Three infrared lamps guide a robot to its charging dock. Bare, they light the whole room alike. Give the robot a left field, a right field and a narrow centre line, within 5° either side of the axis. Neither side lamp may shine across the axis.

Datum: wall y = 0, room toward −y, z up from the floor.

- Circuit board: top z = 6.4, 1.6 thick, with holes of 2.1 at (±9, −17.5).
- Lamps at x = 0 and ±9, y = −5.2, 15 above the board; the outer two turned 20° outward.
- Cover: deck with its underside at z = 18, opening x ±14.6, y −22.4 to −3.6. It is lowered on last.
- Window: inner face near y = −24, up to z = 57.

No light may leak from lamp to lamp. 50,000 a year, and no time at the line for screws.

Each lamp needs a cell of its own, so two upright walls, 1.7 thick, stand between the three and reach 1.2 past them at the back. Black ABS stops the light, and one moulding holds everything.

A mask across the front shapes the fields. A slit in its middle, 0.7 wide at the foot and about 1 at the lamps' height, lets the centre line out. Alone it isn't enough: from a lens 3 wide, light leaves it up to 7° off the axis, as (1.5 + 0.5) / 16.3 = tan 7°, and 5° is allowed. So two lips in the middle cell leave a second slit, just as wide, 3.8 ahead of the lamp's centre. Whatever the lens, light that passes straight through both stays within 4.7°, as 1.01 / 12.4 = tan 4.7°. The middle lamp must end behind these lips, at y = −9. The mask ends at x = ±11.6. From a side lamp's centre, light then leaves only from about 9° outward. The lenses' width blurs and widens the side fields' edges, so the fields are to be tested. So are the centre line's edges, as light that glances off the slits' sides can leave further off the axis, and its reach, as only a strip 1 wide of the middle lens shines straight ahead.

The walls rise to z = 38. What passes over them leaves at 45° or steeper, above the robot.

Two pegs of 2 drop into the board's holes. Two shoulders on the foot plate end 0.05 under the cover's deck, so the cover holds the baffle down without a screw. All walls taper upward from the foot, where the mould parts. The steel that forms each slit is only 0.7 thick at the foot, but thicker steel stands before and behind it.

CAD program (CadQuery, mm):

```python
"""Dock baffle. Gives each beacon a cell of its own, and so the robot a left field, a right field and a centre line. Its shoulders lie under the cover's deck."""

import cadquery as cq

SIDES = (1, -1)  # left, right


def both(*places):
    """The places, and their mirror images across the centre line."""
    return [(side * x, y) for x, y in places for side in SIDES]


WALL = 2
DRAFT = 0.6
FILLET_S = 0.8
BOARD_T = 1.6
Z_PLINTH = 20
DOCK_BOARD, Z_DOCK_BOARD = (-59, 50, -22, -3), 4.8
BEACON_X = 9
BEACON_Y = -5.2
BAFFLE, Z_BAFFLE, BAFFLE_PEGS = (-18, 18, DOCK_BOARD[2], -14), 38, both((9, -17.5))
BAFFLE_WALL, MASK_X, SLIT = 1.7, 11.6, 0.7  # the mask's edges keep the side beams off the dock's axis, and two slits in line narrow the middle one
LENS_ROOM = 3.8  # from the middle lamp's centre to the lips of the rear slit

foot, (x0, x1, front, back) = Z_DOCK_BOARD + BOARD_T, BAFFLE
face, root, tail, near, far = front + 0.3, front + 0.3 + BAFFLE_WALL, BEACON_Y + 1.2, (BEACON_X - BAFFLE_WALL) / 2, (BEACON_X + BAFFLE_WALL) / 2
lip = BEACON_Y - LENS_ROOM

# a mask, and the wall between two cells with its lip for the rear slit
tee = (
    cq.Workplane("XY", origin=(0, 0, foot))
    .moveTo(SLIT / 2, face)
    .lineTo(MASK_X, face)
    .lineTo(MASK_X, root)
    .lineTo(far + FILLET_S, root)
    .tangentArcPoint((far, root + FILLET_S), relative=False)
    .lineTo(far, tail)
    .lineTo(near, tail)
    .lineTo(near, lip + FILLET_S)
    .tangentArcPoint((near - FILLET_S, lip), relative=False)
    .lineTo(SLIT / 2, lip)
    .lineTo(SLIT / 2, lip - BAFFLE_WALL)
    .lineTo(near - FILLET_S, lip - BAFFLE_WALL)
    .tangentArcPoint((near, lip - BAFFLE_WALL - FILLET_S), relative=False)
    .lineTo(near, root + FILLET_S)
    .tangentArcPoint((near - FILLET_S, root), relative=False)
    .lineTo(SLIT / 2, root)
    .close()
    .extrude(Z_BAFFLE - foot, taper=DRAFT)
)

shoulders = (
    cq.Workplane("XY", origin=(0, 0, foot))
    .pushPoints(both((x1 - 1.5, (front + back) / 2)))
    .rect(2.4, 5)
    .extrude(Z_PLINTH - WALL - 0.05 - foot, taper=DRAFT)
)

pegs = cq.Workplane("XY", origin=(0, 0, foot)).pushPoints(BAFFLE_PEGS).circle(1).extrude(-2.4)

baffle = (
    cq.Workplane("XY", origin=((x0 + x1) / 2, (front + back) / 2, foot))
    .rect(x1 - x0, back - front)
    .extrude(1.5)
    .edges("|Z")
    .fillet(1)
    .union(tee)
    .union(tee.mirror("YZ"))
    .union(shoulders)
    .union(pegs)
)

result = baffle
```
